This body tilts in a robot's forearm fork, 68 mm wide with its root at radius 44, and carries the tool drive. From the crossing of pitch and tool axes: the pitch reducer's output (Ø30 hub, six M3 on Ø23, two 3 mm dowels at 11.5 radius) faces it 24 mm to one side; a 30x42x7 bearing sits 24.5 to 31.5 to the other; the tool motor, 28 mm square, lies on the tool axis from 42 ahead to 32 behind, and at its rear a lead outlet 12 mm wide stands out 5.5 toward the bearing, through which the leads leave; and the tool reducer's stack (Ø44 pilot, six M3 on Ø54) bolts on at 44 ahead. At the pitch axis's zero, with the tool axis level, a 6 mm pin through the cheek on the bearing's side enters the body 31 above the pitch axis. It sees 19 N m from the pitch drive and, at the ends of travel, 4 kN from rubber stops 37 ahead of the axis and 32.8 off its centre line; make it light, for 1,000 robots a year.

The motor crosses the pitch axis, so the body is a hollow drum with the drive seats in its ends. It is A356, gravity die cast round a sand core and machined from three sides.

The drum is Ø82 and 64 mm wide, which leaves 2 mm to each cheek and 3 to the fork's root. Its hollow has a radius of 36; the motor's rear edges lie √(32² + 14²) = 35 mm from the pitch axis.

The reducer's output bolts to a floor 5 mm thick. Its screws go in from inside, through the opposite bearing, before the motor is fitted. A Ø30 pilot centres the joint, so the dowel holes are radial slots that only clock it. Six M3 at 3 kN and a friction of 0.15 hold 31 N m against 19.

In front the neck flares into a flange about 64 mm square. Its slightly crowned flanks give the rubber stops a broad face to land on.

The part in FreeCAD (millimetres):

```python
"""Wrist."""

import math

import FreeCAD as App
import Part
from FreeCAD import Vector

PITCH = {2.5: 0.45, 3: 0.5, 4: 0.7, 5: 0.8, 6: 1.0, 8: 1.25, 10: 1.5}
CLEAR = {2.5: 2.9, 3: 3.4, 4: 4.5, 5: 5.5, 6: 6.6, 8: 9, 10: 11}


def polar(r, *angles):
    return tuple((r * math.cos(math.radians(a)), r * math.sin(math.radians(a))) for a in angles)


def bolt_circle(pcd, count):
    return polar(pcd / 2, *((k + 0.5) * 360 / count for k in range(count)))


SMALL_DOWEL = (3, 8)
DOWEL_FLOAT = 0.3  # a reducer is centred by its pilot and clocked by two dowels, which have this room each way in radial slots of the link
# Strain-wave units with a crossed-roller bearing; reach runs from the flange's seat to the output face.
CUP = {
    "J5": {"body": 50, "reach": 16, "hub": 30, "hub_screw": 3, "hub_holes": bolt_circle(23, 6),
           "dowel": SMALL_DOWEL, "dowel_holes": polar(11.5, 0, 180)},
    "J6": {"screw": 3, "holes": bolt_circle(54, 6)},
}
PILOT_DEPTH = 2
WRIST_TRUNNION = {"pilot_length": 8.5, "race": 42}  # 6806 bearing
RACE_WIDTH = 7
HUB_WALL = 5
SLIP = 0.04
HOUSING_FIT = 0.012
ZERO_PIN, ZERO_DEPTH = 6, 5
ZERO_AT = polar(31, 90)  # from the joint's axis
J5_SEAT = 40
WRIST_R, WRIST_HALF, WRIST_NECK_R, WRIST_FACE, WRIST_PILOT = 41, 32, 31.5, 44, 44
WRIST_FLARE, WRIST_FLANK, WRIST_CORNER = ((0, 22), (30, 22), (42, 40)), 32.8, 15  # the neck flares into a square flange

ORIGIN = Vector(0, 0, 0)
SIDE = Vector(1, 0, 0)
FAR = Vector(-1, 0, 0)
FRONT = Vector(0, -1, 0)


def outline(corners):
    """A polygon of (u, v) or (u, v, radius) corners."""
    points = [Vector(c[0], c[1], 0) for c in corners]
    edges, ends = [], []
    for i, c in enumerate(corners):
        p = points[i]
        start = end = p
        if len(c) > 2:
            radius = c[2]
            a = (points[i - 1] - p).normalize()
            b = (points[(i + 1) % len(points)] - p).normalize()
            half = a.getAngle(b) / 2
            start = p + a * (radius / math.tan(half))
            end = p + b * (radius / math.tan(half))
            middle = p + (a + b).normalize() * (radius / math.sin(half) - radius)
            edges.append(Part.Arc(start, middle, end).toShape())
        ends.append((start, end))
    for this, following in zip(ends, ends[1:] + ends[:1]):
        edges.append(Part.LineSegment(this[1], following[0]).toShape())
    return Part.Face(Part.Wire(Part.sortEdges(edges)[0]))


def oblong(u0, u1, v0, v1, radius):
    return outline([(u, v, radius) for u, v in ((u0, v0), (u1, v0), (u1, v1), (u0, v1))])


def front_prism(face, length):
    """Stands an outline up in the XZ plane and extrudes it to the front."""
    return face.rotated(ORIGIN, Vector(1, 0, 0), 90).extrude(FRONT * length)


def turned(profile, axis):
    """Revolves (x, y) corners about an axis through the origin."""
    return outline(profile).revolve(ORIGIN, axis, 360)


def bore(point, way, d, depth, lead=0):
    """A machined round seat below a point, lead its entry chamfer. Seats with either a lead or fit are bored to H7, but the ball bearing's to N7, a press fit."""
    into = way * -1
    seat = Part.makeCylinder(d / 2, depth - lead, point + into * lead, into)
    if lead:
        seat = seat.fuse(Part.makeCone(d / 2 + lead, d / 2, lead, point, into))
    return seat


def blind_hole(point, way, d, depth, under, beyond):
    """A tapped or reamed hole, with its drill's greater depth and 140 degree point."""
    into = way * -1
    drill = d - under
    tip = drill / 2 * math.tan(math.radians(20))
    hole = Part.makeCylinder(d / 2, depth, point, into)
    hole = hole.fuse(Part.makeCylinder(drill / 2, beyond, point + into * depth, into))
    return hole.fuse(Part.makeCone(drill / 2, 0, tip, point + into * (depth + beyond), into))


def dowel_slot(x, u, v, d, depth):
    """A slot that points at the joint's axis, a slip fit on its dowel across."""
    r = (d + SLIP) / 2
    centre = Vector(x, u, v)
    along = Vector(0, u, v).normalize()
    across = SIDE.cross(along)
    a = centre - along * DOWEL_FLOAT - across * r
    b = centre + along * DOWEL_FLOAT - across * r
    c = centre + along * DOWEL_FLOAT + across * r
    e = centre - along * DOWEL_FLOAT + across * r
    wire = Part.Wire([
        Part.LineSegment(a, b).toShape(),
        Part.Arc(b, centre + along * (DOWEL_FLOAT + r), c).toShape(),
        Part.LineSegment(c, e).toShape(),
        Part.Arc(e, centre - along * (DOWEL_FLOAT + r), a).toShape(),
    ])
    return Part.Face(wire).extrude(SIDE * -depth)


def hub_cuts():
    """The seats of a link that hangs in a fork: reducer output on +x, support bearing on -x."""
    unit, race = CUP["J5"], WRIST_TRUNNION["race"]
    output = J5_SEAT - unit["reach"]
    race_floor = J5_SEAT - WRIST_TRUNNION["pilot_length"] - RACE_WIDTH
    cuts = [
        # reducer room
        bore(Vector(WRIST_HALF, 0, 0), SIDE, unit["body"] + 3, WRIST_HALF - output - PILOT_DEPTH),
        # output pilot
        bore(Vector(output + PILOT_DEPTH, 0, 0), SIDE, unit["hub"], PILOT_DEPTH, 0.5),
    ]
    # output screws
    for u, v in unit["hub_holes"]:
        cuts.append(bore(Vector(output, u, v), SIDE, CLEAR[unit["hub_screw"]], HUB_WALL + 2))
    # output dowels
    for u, v in unit["dowel_holes"]:
        cuts.append(dowel_slot(output, u, v, unit["dowel"][0], HUB_WALL + 0.5))
    cuts += [
        # bearing seat
        bore(Vector(-WRIST_HALF, 0, 0), FAR, race - HOUSING_FIT, WRIST_HALF - race_floor, 0.5),
        # bearing shoulder
        bore(Vector(-race_floor, 0, 0), FAR, race - 4, 4),
        # screw seat
        bore(Vector(output - HUB_WALL - 1.5, 0, 0), FAR, unit["hub"], 1.5),
    ]
    return cuts


def wrist_skin():
    half = WRIST_HALF - 0.2
    upper = [(half, half, WRIST_CORNER), (0, WRIST_FLANK, 100), (-half, half, WRIST_CORNER)]
    flare = [(r, -y) for r, y in reversed(WRIST_FLARE)]
    flange = turned([(0, -WRIST_FACE), (WRIST_FLARE[-1][0], -WRIST_FACE), *flare], FRONT)
    square = outline([*upper, *((-u, -v, r) for u, v, r in upper)])
    flange = flange.common(front_prism(square, WRIST_FACE)).removeSplitter()

    barrel = turned([(-WRIST_HALF, 0), (WRIST_HALF, 0), (WRIST_HALF, WRIST_R - 1.5, 4), (0, WRIST_R), (-WRIST_HALF, WRIST_R - 1.5, 4)], SIDE)
    neck = Part.makeCylinder(WRIST_NECK_R, WRIST_FACE).rotated(ORIGIN, Vector(1, 0, 0), 90)
    return barrel.fuse(neck).removeSplitter().fuse(flange).removeSplitter()


def wrist_room():
    room = turned([(-22, 0), (18, 0), (18, WRIST_R - 5, 3), (-22, WRIST_R - 5, 3)], SIDE)
    for space in (
        front_prism(oblong(-16.5, 16.5, -16.5, 16.5, 5), WRIST_FACE + 2),
        front_prism(oblong(-20.5, 0, -7.5, 7.5, 2), WRIST_FACE + 2),  # the motor's lead outlet passes here as the motor goes in
        Part.makeCylinder((WRIST_TRUNNION["race"] - 8) / 2, WRIST_HALF, Vector(-WRIST_HALF, 0, 0), SIDE),
    ):
        room = room.fuse(space).removeSplitter()
    return room


def wrist_cuts():
    cuts = hub_cuts()
    # adapter pilot
    cuts.append(bore(FRONT * WRIST_FACE, FRONT, WRIST_PILOT, PILOT_DEPTH + 0.5, 0.5))
    # nose screws
    screw = CUP["J6"]["screw"]
    for u, v in CUP["J6"]["holes"]:
        cuts.append(blind_hole(Vector(u, -WRIST_FACE, v), FRONT, screw, 9.5, PITCH[screw], 2 * PITCH[screw]))
    # zero pin hole
    for u, v in ZERO_AT:
        cuts.append(blind_hole(Vector(-WRIST_HALF, -u, v), FAR, ZERO_PIN, ZERO_DEPTH, 0.2, 1))
    return cuts


wrist = wrist_skin().cut(wrist_room())
for tool in wrist_cuts():
    wrist = wrist.cut(tool)

result = wrist.removeSplitter()
Part.show(result)
```
